We need a vacuum chuck that holds a 200 mm wafer by its back and turns it at 60 rpm; 150 a year. Heights are in mm from the wafer's back.

- Wafer: 0.053 kg, up to 5 off centre. In a power failure the spindle stops in an estimated 30 ms, which asks 0.000265 kg m² × 6.28 / 0.03 = 0.055 N m of the grip. Take 0.2 for friction.
- Spindle: nose 11.98 across, from a shoulder at -21.5 up to -7. An O-ring sits in it at -11, and it has a flat for an M3 set screw at -17.5. Suction, 60 kPa, leaves its top through a screen 11.8 across and 0.9 thick.
- Base: recess 59 across, floor at -23. A key reaches in only through a 15 mm gap in its side.
- Robot: its hand passes round anything up to 45 across.

The face is wiped regularly, in clean air.

At 40.5 across, the chuck stays within the 45 that the hand passes. Five ring grooves, 1.6 wide, have radii that add up to 57.5: 2π × 57.5 × 1.6 = 578 mm², and 578 × 0.06 = 35 N. With friction of 0.2 at a mean radius of 13 they pass 0.09 N m, against the 0.055 asked.

Four radial grooves feed the rings from a 3 mm port. They end in the outermost ring, so the land outside it stays unbroken and seals.

The chuck is turned from 6061, with seat and rim in one chucking so that they run true. Hard anodising resists wear, and lapping makes the face flat.

Below the rim a 24 mm hub holds the set screw, where the key can reach it. The bore widens to 13 around the screw's hole, so that its edge cannot cut the O-ring. The seat ends 1 above the nose, which leaves room for the screen.

The model, in FreeCAD:

```python
"""Chuck. Takes a 200 mm wafer by its back, which lies at z = 4."""

import math

import FreeCAD as App
import Part
from FreeCAD import Vector

EDGE = 0.3
LEAD_IN = 0.5
CHUCK_D, CHUCK_Z, CHUCK_RIM, PORT_D = 40.5, 4, 15, 3
RINGS, RING_FIRST, RING_LAST, RING_W, SPOKE_W, GROOVE_DEPTH = 5, 5, 18, 1.6, 1.6, 1
SPOKE_TURN = -17.5  # from the set screw
CHUCK_HUB_D = 24
CHUCK_HUB_Z = -17.5
CHUCK_SEAT_Z = -2
CHUCK_SET_Z = -13.5
RING_RADII = [RING_FIRST + k * (RING_LAST - RING_FIRST) / (RINGS - 1) for k in range(RINGS)]
NOSE_D = 12
BYPASS_W, BYPASS_DEPTH = 4, 0.5  # a recess in a bore keeps a passing seal off a cross hole's edge
SEAL_RAMP = 20  # angle of the seals' lead-ins


def ramp_length(depth):
    return depth / math.tan(math.radians(SEAL_RAMP))


rim_z = CHUCK_Z - CHUCK_RIM
bypass_bottom = CHUCK_SET_Z - BYPASS_W / 2
bypass_top = CHUCK_SET_Z + BYPASS_W / 2

section = [
    (PORT_D / 2, CHUCK_SEAT_Z),
    (NOSE_D / 2, CHUCK_SEAT_Z),  # H7
    (NOSE_D / 2, bypass_top + ramp_length(BYPASS_DEPTH)),
    (NOSE_D / 2 + BYPASS_DEPTH, bypass_top),
    (NOSE_D / 2 + BYPASS_DEPTH, bypass_bottom),
    (NOSE_D / 2, bypass_bottom),
    (NOSE_D / 2, CHUCK_HUB_Z + LEAD_IN),
    (NOSE_D / 2 + LEAD_IN, CHUCK_HUB_Z),
    (CHUCK_HUB_D / 2 - EDGE, CHUCK_HUB_Z),
    (CHUCK_HUB_D / 2, CHUCK_HUB_Z + EDGE),
    (CHUCK_HUB_D / 2, rim_z),
    (CHUCK_D / 2 - EDGE, rim_z),
    (CHUCK_D / 2, rim_z + EDGE),
    (CHUCK_D / 2, CHUCK_Z - EDGE),
    (CHUCK_D / 2 - EDGE, CHUCK_Z),
]
for r in reversed(RING_RADII):
    section += [
        (r + RING_W / 2, CHUCK_Z),
        (r + RING_W / 2, CHUCK_Z - GROOVE_DEPTH),
        (r - RING_W / 2, CHUCK_Z - GROOVE_DEPTH),
        (r - RING_W / 2, CHUCK_Z),
    ]
section.append((PORT_D / 2, CHUCK_Z))

points = [Vector(x, 0, z) for x, z in section]
profile = Part.Face(Part.makePolygon(points + points[:1]))
chuck = profile.revolve(Vector(0, 0, 0), Vector(0, 0, 1), 360)

# the spokes end inside the last ring
for turn in (SPOKE_TURN, SPOKE_TURN + 90):
    spoke = Part.makeBox(
        2 * RING_RADII[-1], SPOKE_W, GROOVE_DEPTH,
        Vector(-RING_RADII[-1], -SPOKE_W / 2, CHUCK_Z - GROOVE_DEPTH),
    )
    spoke.rotate(Vector(0, 0, 0), Vector(0, 0, 1), turn)
    chuck = chuck.cut(spoke)

set_hole = Part.makeCylinder(3 / 2, CHUCK_HUB_D / 2, Vector(0, 0, CHUCK_SET_Z), Vector(1, 0, 0))
chuck = chuck.cut(set_hole)

result = chuck.removeSplitter()
Part.show(result)
```
